Before it reaches a stair, an indoor robot must see that the floor ahead is missing. Two distance sensors under its chassis plate do this, and each needs a bracket (200 a year).

Datum: the plate's underside, 90 mm above the floor, and a line across it through two M3 threads 37 mm apart.

- The sensor's beam must meet a level floor 400 to 430 mm ahead of that line.
- Sensor: body 29.5 x 13 mm and 13 mm deep towards the floor ahead. Its two lugs are 1.5 mm thick with 3.2 mm holes 37 mm apart. A socket of 10 x 6 mm stands 5 mm out of its back, centred between the lugs.
- The sensor weighs 5 g and must come off for replacement, from the front.
- Nothing may hang lower than 45 mm above the floor.
- The aim is fixed by the part; there is no adjustment in service.

A fixed aim and almost no load suit a single bend in 1.52 mm 5052-H32 sheet, which bends without cracking at an inside radius of one thickness.

The leg hangs at 82° to the plate, so the sensor looks 8° below level. Its seat is 30 mm down the leg, about 60 mm above the floor. The beam lands 60 / tan 8° = 427 mm ahead of the seat, or some 417 mm ahead of the hole line. The leg ends 6 mm past the sensor's holes, at about 54 mm above the floor.

So flat a beam makes the bend critical: each degree moves the spot by some 54 mm. A bend held to the usual 1° either way would put it anywhere from 369 to 479 mm ahead of the hole line, which misses the 400 to 430 mm asked. The drawing must therefore call for 82° within 0.2°, which keeps the spot at 406 to 428 mm. Each leg is checked with a dial gauge after bending, where 0.2° shows as 0.1 mm over 30 mm, and trued if need be.

The bracket is 49 mm wide, which leaves 6 mm beside each hole centre. The foot has 3.4 mm holes for M3 screws. Those in the leg are 4.2 mm, for clinch nuts, so the sensor unscrews from the front. A 12 x 7 mm window lets its socket through. Free corners are rounded to 3 mm.

The part in build123d (millimetres):

```python
"""Sensor bracket."""

from build123d import *

CRADLE_T = 1.52
DROP_AIM = (82, 30)
DROP_PITCH, DROP_SOCKET, DROP_BEND, DROP_EDGE = 37, (10, 6, 5), 8, 6
CLEAR = {3: 3.4, 4: 4.5, 5: 5.5, 6: 6.6, 8: 8.5}
CLINCH = {3: (4.2, 6.3, 1.5), 4: (5.4, 7.9, 2), 5: (6.4, 8.7, 2), 6: (8.7, 11, 4)}  # hole, body, height


def sensor_seat(tilt, down):
    """Where a sensor lies on the leg of its bracket."""
    return Pos(Y=DROP_BEND) * Rot(X=-tilt) * Pos(0, down, -CRADLE_T)


CUT = Mode.SUBTRACT


def rod(d, z0, z1, mode=Mode.ADD):
    """A round boss or hole between two heights, at each current location."""
    with Locations((0, 0, (z0 + z1) / 2)):
        Cylinder(d / 2, abs(z1 - z0), mode=mode)


def pad(sketch, z0, z1, mode=Mode.ADD, at=Pos()):
    """A sketch extruded between two heights."""
    extrude(at * Pos(Z=z0) * sketch, amount=z1 - z0, dir=Plane(at).z_dir, mode=mode)


def panel(w, h, r=0, at=(0, 0)):
    with BuildSketch() as sketch:
        with Locations(at):
            RectangleRounded(w, h, r) if r else Rectangle(w, h)
    return sketch.sketch


def outline(points, r=0):
    with BuildSketch() as sketch:
        with BuildLine():
            Polyline(*points, close=True)
        make_face()
        if r:
            fillet(sketch.vertices(), r)
    return sketch.sketch


def polar(r, angle):
    return Vector(r, 0).rotate(Axis.Z, angle)


def folded(points, t):
    """The section of a bent sheet that lies to the left of a line; every inside radius is one thickness."""
    near = [Vector(p) for p in points]
    normals = [(b - a).normalized().rotate(Axis.Z, 90) for a, b in zip(near, near[1:])]
    far = [p + (m + n) * (t / (1 + m.dot(n))) for p, m, n in zip(near, normals[:1] + normals, normals + normals[-1:])]
    with BuildSketch() as sketch:
        add(outline(near + far[::-1]))
        for p, q, m, n in zip(near[1:], far[1:], normals, normals[1:]):
            for corner, r in zip((q, p) if m.cross(n).Z > 0 else (p, q), (t, 2 * t)):
                fillet(sketch.vertices().sort_by_distance(corner)[0], r)
    return sketch.sketch


def sensor_bracket(tilt, down):
    section = folded([Vector(DROP_BEND, 0) + polar(down + DROP_EDGE, -tilt), (DROP_BEND, 0), (-DROP_EDGE, 0)], CRADLE_T)
    with BuildPart() as bracket:
        extrude(Plane.YZ * section, DROP_PITCH / 2 + DROP_EDGE, both=True)
        fillet([e for e in bracket.edges().filter_by(GeomType.LINE) if abs(e.length - CRADLE_T) < 0.001], 3)
        for at, d in ((Pos(Z=-CRADLE_T), CLEAR[3]), (sensor_seat(tilt, down), CLINCH[3][0])):
            with Locations(at), GridLocations(DROP_PITCH, 0, 2, 1):
                rod(d, 0, CRADLE_T, CUT)
        pad(panel(DROP_SOCKET[0] + 2, DROP_SOCKET[1] + 1, 1), 0, CRADLE_T, CUT, sensor_seat(tilt, down))
    return bracket.part


result = sensor_bracket(*DROP_AIM)
```
